Twelve ball bearings in a pallet shuttle need their outer rings kept in their plates, and one piece should serve all of them, 2,400 a year. Taking the bearing's axis and the plate's face as datum, eight bearings are 52 mm across and flush with the face, and four are 55 mm across and lie 0.25 mm below it, where they may float; the plates are at least 15 mm thick, a hub of up to 37 mm turns in the middle, other rotating parts begin 5 mm in front of the face, and on some plates a cover begins 40 mm from the axis. Beside each 55 mm bearing are two 47 mm bores, which begin 39.3 mm from its axis; other bearings slide into them once the ring is on. The sideways force is about 100 N from steering, in dry dust.

What turns nearby decides this ring. Its 45 mm bore is 4 mm clear of the largest hub all round, yet overlaps the outer rings by 3.5 mm on the 52 mm bearings and 5 mm on the 55 mm ones. So one size does for both.

It is 4 mm thick, which leaves 1 mm to the rotating parts in front, and 78 mm across, which leaves 1 mm to the cover and 0.3 mm to the 47 mm bores, so that their bearings still pass. Four M4 screws on a 63 mm circle pass outside both bearings. They have to be countersunk, as a cap head would reach into the rotating parts; the countersinks still keep 3 mm to the rim.

The force is small, so S235 is ample. A flat ring is laser-cut, countersunk and zinc-plated. Nothing on it needs a close fit, because the bearing's seat is in the plate.

The model, in FreeCAD:

```python
"""Retainer."""

import math
import FreeCAD as App
import Part
from FreeCAD import Vector

RETAINER_D, RETAINER_BORE, RETAINER_T, RETAINER_PCD = 78, 45, 4, 63
THREADS = {3: (0.5, 2.5, 3.4), 4: (0.7, 3.3, 4.5), 5: (0.8, 4.2, 5.5), 6: (1, 5, 6.6), 8: (1.25, 6.8, 9), 10: (1.5, 8.5, 11)}  # pitch, tap drill, clearance


def countersunk(size, thick, at):
    r = THREADS[size][2] / 2
    countersink = 2.24 * size  # ISO 10642
    wall = [(countersink / 2, 1), (countersink / 2, 0), (r, r - countersink / 2)]
    points = [(0, 1), *wall, (r, -thick - 1), (0, -thick - 1), (0, 1)]
    section = Part.Face(Part.makePolygon([Vector(u, 0, w) for u, w in points]))
    hole = section.revolve(Vector(0, 0, 0), Vector(0, 0, 1), 360)
    return [hole.translated(p) for p in at]


def ring(pcd, count, z, start=0):
    turns = [math.radians(start + 360 * k / count) for k in range(count)]
    return [Vector(pcd / 2 * math.cos(t), pcd / 2 * math.sin(t), z) for t in turns]


RETAINER_HOLES = countersunk(4, RETAINER_T, ring(RETAINER_PCD, 4, RETAINER_T, 45))

retainer = Part.makeCylinder(RETAINER_D / 2, RETAINER_T)
retainer = retainer.cut(Part.makeCylinder(RETAINER_BORE / 2, RETAINER_T + 2, Vector(0, 0, -1)))
for hole in RETAINER_HOLES:
    retainer = retainer.cut(hole)

result = retainer
Part.show(result)
```
